Each pool robot has a filter basket with two long walls, and each of those takes one of these panels: 60,000 a year. The panel frames a pleated polyester felt. Owners take it out to wash or replace it, without tools, through the basket's open top, once they have lifted out the leaf cage that stands inside.

Datum: the wall's inner face, at the middle of the window's lower edge.
- **Window:** 168.6 mm wide and 157.6 high, in a wall 2.4 mm thick.
- **Felt:** 0.5 mm thick, 165 x 154 mm, in upright pleats at 6 mm pitch and 8.5 mm deep.
- **Room:** 9.4 mm inward, where a leaf cage stands; 3.5 mm beyond the wall's outer face.

Water flows outward through the felt, with up to 0.05 bar across it when clogged. That is 132 N on the panel. It lives in chlorinated water at 6 to 35 °C.

The water pushes outward, so the panel goes in from inside and its flange rests on the wall. The flange is 2 mm thick and laps the wall by 2.7 mm all round. The 132 N never reaches the snaps.

Those are four barbs, 10 mm wide, two on each upright side. They catch the outer face by 0.5 mm, and a push from outside frees the panel. The body has 0.3 mm of play in the window.

The frame is polypropylene, moulded straight onto the felt. That seals the felt's edges without glue, and pool chlorine does it little harm. The mould shuts on the pleats themselves, so the open fields follow their shape.

Three upright bars, each one pleat wide, and one 4 mm crossbar hold the pleats apart under pressure. That leaves 24 of 27 pleats open. The panel is 12 mm deep and reaches 6.5 mm inward, clear of the leaf cage.

The model, in build123d:

```python
"""Wide filter panel, drawn with x along the wall, y up and z outward.
The brief's datum lies at x = 0, y = -0.3, z = 6.5."""

from math import acos, atan2, cos, degrees, hypot, radians, sin, tan
from build123d import *

DRAFT = 0.6
SIDES = (-1, 1)
BASKET_H = 178
BASKET_WALL = 2.4
PANEL_T, PANEL_RAIL, PANEL_SEAT, PANEL_PLAY, PANEL_TOP = 12, 3, 6.5, 0.3, 169
WIDE_PANEL = (4, 6, 12)
PLEAT, PLEAT_H, PLEAT_R, MEDIA_T = 6, 8.5, 1, 0.5                # 0.08 m2 of felt in this panel
BARB, BARB_W = 0.5, 10
CUT, KEEP = Mode.SUBTRACT, Mode.INTERSECT


def polar(r, angle):
    return r * cos(radians(angle)), r * sin(radians(angle))


def outline(points, r=0):
    """A closed outline with its corners rounded by r, or each by its own."""
    corners, edges = [Vector(*p) for p in points], []
    radii, ends = r if isinstance(r, (list, tuple)) else [r] * len(points), []
    for k, (corner, radius) in enumerate(zip(corners, radii)):
        back, on = (corners[k - 1] - corner).normalized(), (corners[(k + 1) % len(corners)] - corner).normalized()
        half = radians(back.get_angle(on)) / 2
        middle = corner + (back + on).normalized() * (radius / sin(half) - radius) if radius else corner
        ends.append((corner + back * (radius / tan(half)), middle, corner + on * (radius / tan(half))))
    for k, arc in enumerate(ends):
        edges += [Edge.make_three_point_arc(*arc)] if radii[k] else []
        edges.append(Edge.make_line(arc[2], ends[(k + 1) % len(ends)][0]))
    return Wire(edges)


def inset(points, by):
    """The corners of an anticlockwise outline, moved in."""
    moved = []
    for k, p in enumerate(points):
        a, b = (Vector(*p) - Vector(*points[k - 1])).normalized(), (Vector(*points[(k + 1) % len(points)]) - Vector(*p)).normalized()
        shift = Vector(-a.Y - b.Y, a.X + b.X) * (by / (1 + a.dot(b)))
        moved.append((p[0] + shift.X, p[1] + shift.Y))
    return moved


def prism(points, z0, z1, r=0, draft=0, by=0):
    """An anticlockwise outline, set in by `by`, from z0 to z1 and narrowing toward z1."""
    radii = r if isinstance(r, (list, tuple)) else [r] * len(points)

    def ring(z, more):
        return outline([(*p, z) for p in inset(points, more)], [max(v - more, 0.3) if v > 0 else more - v if v else 0 for v in radii])

    if not draft:
        return Solid.extrude(Face(ring(z0, by)), (0, 0, z1 - z0))
    return Solid.make_loft([ring(z0, by), ring(z1, by + abs(z1 - z0) * tan(radians(draft)))], ruled=True)


def slab(x0, x1, y0, y1, z0, z1, r=0, draft=0, by=0):
    """A block with round corners, as given at z0 and narrowing toward z1."""
    (x0, x1), (y0, y1) = sorted((x0, x1)), sorted((y0, y1))
    return prism([(x0, y0), (x1, y0), (x1, y1), (x0, y1)], z0, z1, r, draft, by)


def across(points, y0=-250, y1=250, r=0):
    """A profile in x and z, extruded along y."""
    return Solid.extrude(Face(outline([(x, y0, z) for x, z in points], r)), (0, y1 - y0, 0))


def panel_size(columns, pleats, sill):
    """A fine panel's count of pleats (each upright bar fills one), its half width and its height."""
    count = columns * (pleats + 1) - 1
    return count, count * PLEAT / 2 + PANEL_RAIL, PANEL_TOP - sill


def under_pleats(count, lift=0):
    """All that lies inside the pleated felt's middle, or inside a face `lift` further out. Its two ends run on flat."""
    rise, low, first = PLEAT_H - 2 * PLEAT_R, 1 + MEDIA_T / 2 + PLEAT_R, -count * PLEAT / 2
    lean = degrees(acos(2 * PLEAT_R / hypot(PLEAT / 2, rise)) - atan2(rise, PLEAT / 2))
    arcs = []
    for k in range(2 * count + 1):
        way, z = (1, low + rise) if k % 2 == 0 else (-1, low)
        angles = (90 if k == 0 else 180 - lean, 90 - 30 * (k == 0) + 30 * (k == 2 * count), 90 if k == 2 * count else lean)
        arcs.append([Vector(first + k * PLEAT / 2 + u, -10, z + way * v) for u, v in (polar(PLEAT_R + way * lift, a) for a in angles)])
    back = [arcs[-1][2], *(Vector(x, -10, z) for x, z in ((10 - first, arcs[0][0].Z), (10 - first, -10), (first - 10, -10), (first - 10, arcs[0][0].Z))), arcs[0][0]]
    edges = [*(Edge.make_three_point_arc(*arc) for arc in arcs), *(Edge.make_line(a[2], b[0]) for a, b in zip(arcs, arcs[1:])), *(Edge.make_line(a, b) for a, b in zip(back, back[1:]))]
    return Solid.extrude(Face(Wire(edges)), (0, BASKET_H + 20, 0))


def filter_media(panel):
    count, half, high = panel_size(*panel)
    with BuildPart() as media:
        add(under_pleats(count, MEDIA_T / 2))
        add(under_pleats(count, -MEDIA_T / 2), mode=CUT)
        add(slab(-half, half, 0, high, 0, PANEL_T, by=PANEL_RAIL / 2), mode=KEEP)
    return media.part


def panel_barbs(panel):
    """Where the four barbs stand: side, and height."""
    return [(s, panel_size(*panel)[2] * share) for s in SIDES for share in (0.25, 0.75)]


panel = WIDE_PANEL

(columns, pleats, _), (count, half, high), catch = panel, panel_size(*panel), PANEL_SEAT + BASKET_WALL + 0.05
rows, edge = [(PANEL_RAIL, high / 2 - 2), (high / 2 + 2, high - PANEL_RAIL)], half - PANEL_RAIL
starts = [k * (pleats + 1) * PLEAT - edge for k in range(columns)]
barb = [(-0.5, catch), (PANEL_PLAY, catch), (PANEL_PLAY + BARB, catch + 0.4), (PANEL_PLAY + BARB, catch + 0.7), (-0.5, PANEL_T - 0.2)]
with BuildPart() as frame:
    add([*(slab(-half, half, 0, high, PANEL_SEAT - 1, z, 2, DRAFT) for z in (0, PANEL_T)), slab(-half, half, 0, high, PANEL_SEAT - 2, PANEL_SEAT, 2, by=-3)])
    add([across([(s * (half + u), z) for u, z in barb], y - BARB_W / 2, y + BARB_W / 2) for s, y in panel_barbs(panel)])
    add([slab(x, x + pleats * PLEAT, *row, PANEL_T, 0, draft=DRAFT) - under_pleats(count, MEDIA_T / 2) for x in starts for row in rows], mode=CUT)
    add([slab(-edge, edge, *row, 0, PANEL_T, draft=DRAFT) & under_pleats(count, -MEDIA_T / 2) for row in rows], mode=CUT)
    add(filter_media(panel), mode=CUT)

result = frame.part
```
